Last gear of a small robot servo, carrying the output horn in front and an angle sensor behind. Heights count forward from the front end of the rear bearing.

- Pinion that drives it: 12 teeth, module 0.5, shift +0.3, pressure angle 25 degrees, 11.75 mm away, from 5.2 to 7.9. The wheel below that pinion ends at 5.2.
- Rear bearing: 5 mm plastic bore, from 0 back to -4.8.
- The cover's thrust boss, 13.2 mm across, comes down to 6.85.
- Horn: its hub ends at 6.7 and has a 5.58 mm square socket up to 12.0. An M3 x 8 screw, with its head seated at 13.0, must pull the horn down onto the gear.
- Sensor: D-shaped hole, 4 mm and 3.5 over the flat, from -8.8 to -10.9. The circuit board at -11 must not be touched.
- 1.5 N m at stall. 54,000 a year.

1.5 N m at the 8.75 mm pitch radius is 171 N on the teeth, friction aside. Over 2.5 mm of face at module 0.5 that gives 137 MPa before the form factor, too much for plastic. So the gear is steel. With teeth, square, journal and D-stem on one axis, at 54,000 a year, it is moulded from steel powder and sintered rather than machined.

The wheel has 35 teeth and is 2.6 mm thick. A recess 14.5 mm wide in its front lets the thrust boss dip in, which keeps the servo short. The square ends 0.2 mm below the top of its socket, so the screw clamps the hub on the wheel and not on the square's end. It is drilled and tapped M3 before hardening.

After case-hardening, the journal is ground to 4.97 mm, for 0.03 mm of play. The stem's last part is a light press in the sensor, 0.02 mm over size with a lead-in, and stops 0.6 mm above the board.

CAD program (build123d, mm):

```python
"""Output gear. Drilled and tapped M3 for the horn's screw. Z points to the horn; the front end of the rear bearing is at Z = 5."""

import math
from build123d import *

HORN_SCREW_SEAT = 18
STAGES = [(0.5, 35, 12, 10.4, 13), (0.4, 30, 10, 8.5, 10.2), (0.4, 30, 10, 5.7, 8.3), (0.4, 30, 10, 3.7, 5.5), (0.3, 29, 9, 1.8, 3.5)]
PRESSURE_ANGLE = 25
PROFILE_SHIFT = 0.3
BACKLASH = 0.04
JOURNAL_PLAY = 0.03
LEAD_IN = 0.2
DECK = (0.2, 1.6)
HUB_SEAT = 11.7
HORN_SQUARE = 5.6
HORN_WEB = 1
JOURNAL_BORE = 5
JOURNAL_TOP = 5
STEM = (4, 3.5)
STEM_SEAT, LIGHT_PRESS = 1.9, 0.02  # the stem's straight end is tight in the potentiometer, and the square in the horn
STEM_GAP = 0.6  # its tip stays off the board's tracks when a load pushes the output in
OUTPUT_RECESS, OUTPUT_SHAFT, OUTPUT_CORE, OUTPUT_DRILL, OUTPUT_TAP = 14.5, 5.8, (2.2, 6.5), (2.5, 9), (3, 7.7)  # holes: diameter and depth
SQUARE_TOP = HORN_SCREW_SEAT - HORN_WEB - 0.2  # the horn's screw draws its hub down onto the output wheel
SERVO_BOARD_Z = -6
X = Vector(1, 0, 0)
Z = Vector(0, 0, 1)
ON_FOOT = (Align.CENTER, Align.CENTER, Align.MIN)


def slope(degrees):
    return math.tan(math.radians(degrees))


def post(spots, way, d, length, draft=0, mode=Mode.ADD):
    """A round feature from each spot along way, narrowing by its draft."""
    if not spots:
        return
    with Locations(*[Plane(Vector(p), z_dir=way) for p in spots]):
        if draft:
            Cone(d / 2, d / 2 - length * slope(draft), length, align=ON_FOOT, mode=mode)
        else:
            Cylinder(d / 2, length, align=ON_FOOT, mode=mode)


def hole(spots, way, d, depth, draft=0):
    post(spots, way, d, depth, draft, Mode.SUBTRACT)


def pad(spots, way, across, size, length, draft=0, r=0, mode=Mode.ADD):
    """A rectangular feature from each spot along way; size[0] lies along across."""
    with BuildSketch(*[Plane(Vector(p), x_dir=across, z_dir=way) for p in spots]) as outline:
        RectangleRounded(*size, r) if r else Rectangle(*size)
    extrude(outline.sketch, length, taper=draft, mode=mode)


def level(z, way=1):
    """A plane across the shaft that looks to the horn (1) or to the back (-1)."""
    return Plane((0, 0, z), x_dir=way * X, z_dir=way * Z)


def teeth(z, module, count, shift):
    """Involute teeth with fully rounded roots, the first on +X."""
    pressure, r = math.radians(PRESSURE_ANGLE), module * count / 2
    base, root, tip = r * math.cos(pressure), r - module * (1.25 - shift), r + module * (shift + (0.9 if shift > 0 else 1))
    involute = lambda a: math.tan(a) - a
    half = lambda at: (math.pi / 2 + 2 * shift * math.tan(pressure)) / count - BACKLASH / (4 * r) + involute(pressure) - involute(math.acos(min(base / at, 1)))
    foot, pitch = max(base, root + module / 4), 2 * math.pi / count
    polar = lambda at, angle: (at * math.cos(angle), at * math.sin(angle))
    with BuildSketch(level(z)) as gear:
        with BuildLine():
            for k in range(count):
                for s in (-1, 1):
                    ThreePointArc(*[polar(at, k * pitch + s * half(at)) for at in (foot, (foot + tip) / 2, tip)])
                Line(polar(tip, k * pitch - half(tip)), polar(tip, k * pitch + half(tip)))
                ThreePointArc(polar(foot, k * pitch + half(foot)), polar(root, (k + 0.5) * pitch), polar(foot, (k + 1) * pitch - half(foot)))
        make_face()
    return gear.sketch


def wheel(stage):
    module, count, _, low, high = STAGES[stage]
    extrude(teeth(low, module, count, -PROFILE_SHIFT), high - low)


def stem_outline(z, way, more=0):
    with BuildSketch(level(z, way)) as outline:
        Circle(STEM[0] / 2 + more)
        with Locations((0, STEM[1] - STEM[0] / 2 + more + 1)):
            Rectangle(2 * STEM[0], 2, mode=Mode.SUBTRACT)
    return outline.sketch


def output_blank(stock=0):
    """A square for the horn in front; a journal, and a flatted stem for the potentiometer behind. stock: left on the journal for grinding."""
    low, high = STAGES[0][3:]
    shoulder, tip = JOURNAL_TOP + 0.15, SERVO_BOARD_Z + STEM_GAP
    seat = tip + STEM_SEAT
    with BuildPart() as gear:
        wheel(0)
        hole([(0, 0, high)], -Z, OUTPUT_RECESS, high - HUB_SEAT, 1)
        pad([(0, 0, HUB_SEAT)], Z, X, (HORN_SQUARE, HORN_SQUARE), SQUARE_TOP - HUB_SEAT, 0.5, 0.6)
        post([(0, 0, low)], -Z, OUTPUT_SHAFT, low - shoulder, 0.5)
        post([(0, 0, shoulder)], -Z, JOURNAL_BORE - JOURNAL_PLAY + 3 * stock, shoulder - DECK[0], 0.5 if stock else 0)
        extrude(stem_outline(DECK[0], -1, 0.06), DECK[0] - seat, taper=0.5)
        extrude(stem_outline(seat, -1, LIGHT_PRESS / 2), STEM_SEAT - 2 * LEAD_IN)
        extrude(stem_outline(tip + 2 * LEAD_IN, -1, LIGHT_PRESS / 2), 2 * LEAD_IN, taper=35)
        hole([(0, 0, SQUARE_TOP)], -Z, *OUTPUT_CORE, 0.5)
    return gear.part


d, depth = OUTPUT_DRILL
with BuildPart() as gear:
    add(output_blank())
    for size in (OUTPUT_DRILL, OUTPUT_TAP):
        hole([(0, 0, SQUARE_TOP)], -Z, *size)
    hole([(0, 0, SQUARE_TOP - depth)], -Z, d, 0.7, 59)  # the drill's point

result = gear.part
```
